The belt's return pulley at the tip of a robot's beam sits under a cover of 1.5 mm steel sheet, bent round it and open at both sides. What is wanted is the piece that closes such a side, flush with the bent sheet's outside. From the lower outer corner, that outside runs 121 mm back along the bottom, 168.5 mm up the front, over a slope of 32 × 32 mm, and back along the top at 200.5 mm; its bends have a 3 mm outside radius. The cover carries no load but moves with the beam. Air should get through, and a finger should not. Yearly need: 600.

Since the cheek carries nothing, it is the same 1.5 mm DC01 sheet as the cover it joins. Equal thickness makes an even weld along the edge, and both take the same paint. It is cut flat by laser and needs no bend.

The outline repeats the outside of the bent sheet, with 3 mm radii at its three bends, so that no corner sticks out after welding. The rear edge stays straight and open towards the beam.

Air passes through four slots 5 mm wide, too narrow for a finger. They lie 12 mm apart, which leaves 7 mm of sheet between them, and all begin 7 mm from the front edge. From the bottom up they are 48, 41, 34 and 27 mm long. The laser cuts them along with the outline.

The part in CadQuery (millimetres):

```python
"""Tip cheek."""

import cadquery as cq

SKIN = 1.5
KICK_H = 160
KICK_Z = 685
TIP_X = (-1646, -1525)
TIP_Z = 566
TIP_CHAMFER = 32
TIP_H = KICK_Z + KICK_H / 2 + SKIN - TIP_Z
FRONT = "XZ"  # sketches in x and z; its normal is -y


def tip_path():
    length = TIP_X[1] - TIP_X[0]
    return [(length, TIP_H), (TIP_CHAMFER, TIP_H), (0, TIP_H - TIP_CHAMFER), (0, 0), (length, 0)]


cheek = (
    cq.Workplane(FRONT)
    .polyline(tip_path())
    .close()
    .extrude(SKIN)
    .edges("|Y and (not >X)")
    .fillet(2 * SKIN)
)
for k in range(4):
    slot = (
        cq.Workplane(FRONT)
        .center(28 - 3.5 * k + 3, 22 + 12 * k)
        .slot2D(48 - 7 * k, 5)
        .extrude(SKIN)
    )
    cheek = cheek.cut(slot)

result = cheek
```
